Design the shaft that swings three air flaps together behind a laboratory oven. Measured along it from the centre of the middle flap, the flaps sit at -98, 0 and +98 mm, each on a 30 mm wide tab with two M3 screws 18 mm apart; their far edges are up to 120 mm from the shaft's axis and must close together. Dry bushes of 8.04 mm bore support it from 168 to 173 mm on both sides. A belt pulley of 8.02 mm bore, 16 mm long, starts at -173.1 mm, with its M3 set screw at -176.6 mm, and turns the shaft with up to 0.42 N m. A push-on clip for an 8 mm shaft holds the other end. Hot exhaust passes it, at up to 350 °C at the bushes. We need 800 a year.

Ground 303 bar of 8 mm fits bushes and pulley as bought, so only flats and threads are left to machine. It resists the exhaust and cuts well. The bar is sawn to 366 mm, which leaves 3 mm beyond the bush for the clip.

Twist matters more than strength. If the last flap took the full torque, 280 mm of shaft would turn by 420 × 280 / (77,000 × 402) = 0.004 rad, or 0.5 mm at the flap's edge.

Three flats, 1 mm deep and 32 mm long, seat the 30 mm tabs. All face the same way, so the flaps line up without adjustment. Six M3 threads go right through from the flats, with 7 mm of metal to grip. A fourth flat, 16 mm long at the drive end, takes the pulley's set screw and keeps it from slipping.

CAD program (FreeCAD, mm):

```python
"""Shutter shaft. Its flats, which take the flaps and the pulley's set screw, face up."""

import FreeCAD as App
import Part
from FreeCAD import Vector

SHELL = 168
OUTLET_X = 98
SHUTTER_SHAFT = 8
SHUTTER_FLAT = 3


def both(half):
    return (-half, half)


def block(x, y, z):
    return Part.makeBox(x[1] - x[0], y[1] - y[0], z[1] - z[0], Vector(x[0], y[0], z[0]))


FLAP_X = (-OUTLET_X, 0, OUTLET_X)
FLAP_SCREWS = [x + dx for x in FLAP_X for dx in both(9)]

ends = (-SHELL - 22, SHELL + 8)
shaft = Part.makeCylinder(SHUTTER_SHAFT / 2, ends[1] - ends[0], Vector(ends[0], 0, 0), Vector(1, 0, 0))
for span in [(x - 16, x + 16) for x in FLAP_X] + [(ends[0], ends[0] + 16)]:
    shaft = shaft.cut(block(span, both(5), (SHUTTER_FLAT, 5)))
for x in FLAP_SCREWS:
    shaft = shaft.cut(Part.makeCylinder(3 / 2, SHUTTER_SHAFT, Vector(x, 0, SHUTTER_FLAT - SHUTTER_SHAFT)))

result = shaft
Part.show(result)
```
